Design the part that carries both rear idler wheels of a small tracked robot under its acrylic deck. Take the robot's centreline, the deck's underside and the rear wheel axis, 17.5 below the deck, as datums. The deck offers 3.2 holes at ±15 straight above the axis, and 3.1 locating holes at ±25, 7.5 ahead of it; screws come from above, and nobody can reach a nut. On each side an M4 screw clamps an 8 mm axle sleeve against a face 33.7 from the centreline. Each axle must be settable by 2 mm forward and back, on its own, to adjust its track. A wheel pushes up with 17 N at 65.9 out. The yearly need is 3,000.

The two wheels bend their supports in opposite senses. A single U lets these moments meet in its own web and spares the acrylic, which two separate angles would load. I stamp it from 1.9 mm aluminium.

Each leg has a slot 4.5 high and 8.5 long, which gives the M4 screw its 4 mm of travel. A 15 mm leg leaves 3.25 at each end of the slot, and the same below it. Above the slot the stress is 17 x 33 / (15 x 1.9² / 6) = 62 MPa, about a third of yield.

The web has to be wider than the legs, because the locating pegs stand 7.5 ahead of the axis. At 22 mm it keeps 2 mm of metal beyond each 3 mm peg. The legs flare into it with 3 mm radii. The pegs are half-sheared from the web, and two 4.2 holes take clinched M3 nuts.

CAD program (FreeCAD, mm):

```python
"""Idler bracket. A U under the rear of the plate; the origin lies in the middle of its top face."""

import FreeCAD as App
import Part
from FreeCAD import Vector

wheelbase = 102
axle_z = 28
plate_z = axle_z + 17.5
m4_clear = 4.5
press_nut_hole = 4.2  # for an M3 self-clinching nut
pilot_d = 3
pilot_height = 1.1
bracket_thick = 1.9
yoke_width, yoke_leg, yoke_shoulder, yoke_screw_x = 22, 15, 4.8, 15
yoke_foot, yoke_fillet = 5.5, 3
yoke_pilot = (25, 94.5)
yoke_travel = 4  # a slot in each leg sets the slack of its own track, by more than a link's length
gearbox_x = 22.5
gearbox_width = 18.6
gearbox_face = gearbox_x + gearbox_width / 2
bracket_face = gearbox_face + bracket_thick


def half_shear(part, places, thick):
    """Pegs that are pushed up out of the sheet whose top face is z = 0."""
    peg = Part.makeCylinder(pilot_d / 2, pilot_height)
    peg = peg.makeFillet(0.3, [e for e in peg.Edges if abs(e.CenterOfMass.z - pilot_height) < 0.01])
    for x, y in places:
        part = part.cut(Part.makeCylinder(pilot_d / 2, pilot_height, Vector(x, y, -thick)))
        part = part.fuse(peg.translated(Vector(x, y, 0)))
    return part.removeSplitter()


def yoke_side(height):
    """The idler bracket's outline from the side, up to that height over the axle: a slotted leg that flares into the web.

    It runs along x over the full width of the bracket, with the axle at z = 0.
    """
    shoulder = plate_z - axle_z - yoke_shoulder
    width = 2 * bracket_face
    leg = Part.makeBox(width, yoke_leg, yoke_foot + shoulder, Vector(-bracket_face, -yoke_leg / 2, -yoke_foot))
    web = Part.makeBox(width, yoke_width, height - shoulder, Vector(-bracket_face, -yoke_width / 2, shoulder))
    side = leg.fuse(web).removeSplitter()
    for z, radius in ((-yoke_foot, yoke_foot), (shoulder, yoke_fillet)):
        corners = [e for e in side.Edges
                   if abs(abs(e.CenterOfMass.y) - yoke_leg / 2) < 0.01 and abs(e.CenterOfMass.z - z) < 0.01]
        side = side.makeFillet(radius, corners)

    x, h, r = -bracket_face, yoke_travel / 2, m4_clear / 2
    slot = Part.Wire([
        Part.Arc(Vector(x, h, -r), Vector(x, h + r, 0), Vector(x, h, r)).toShape(),
        Part.LineSegment(Vector(x, h, r), Vector(x, -h, r)).toShape(),
        Part.Arc(Vector(x, -h, r), Vector(x, -h - r, 0), Vector(x, -h, -r)).toShape(),
        Part.LineSegment(Vector(x, -h, -r), Vector(x, h, -r)).toShape(),
    ])
    return side.cut(Part.Face(slot).extrude(Vector(width, 0, 0)))


def bend_block(half_width, top, radius):
    """A block as wide as the yoke, from far below the legs to that top, with its two upper long edges rounded."""
    bottom = -2 * drop
    block = Part.makeBox(2 * half_width, yoke_width, top - bottom, Vector(-half_width, -yoke_width / 2, bottom))
    bends = [e for e in block.Edges
             if abs(abs(e.CenterOfMass.x) - half_width) < 0.01 and abs(e.CenterOfMass.z - top) < 0.01]
    return block.makeFillet(radius, bends)


t, drop = bracket_thick, plate_z - axle_z
bracket = bend_block(bracket_face, 0, 2 * t).cut(bend_block(bracket_face - t, -t, t))
bracket = bracket.common(yoke_side(drop).translated(Vector(0, 0, -drop)))
for s in (1, -1):
    bracket = bracket.cut(Part.makeCylinder(press_nut_hole / 2, t, Vector(s * yoke_screw_x, 0, -t)))
bracket = half_shear(bracket, [(s * yoke_pilot[0], yoke_pilot[1] - wheelbase) for s in (1, -1)], t)

result = bracket
Part.show(result)
```
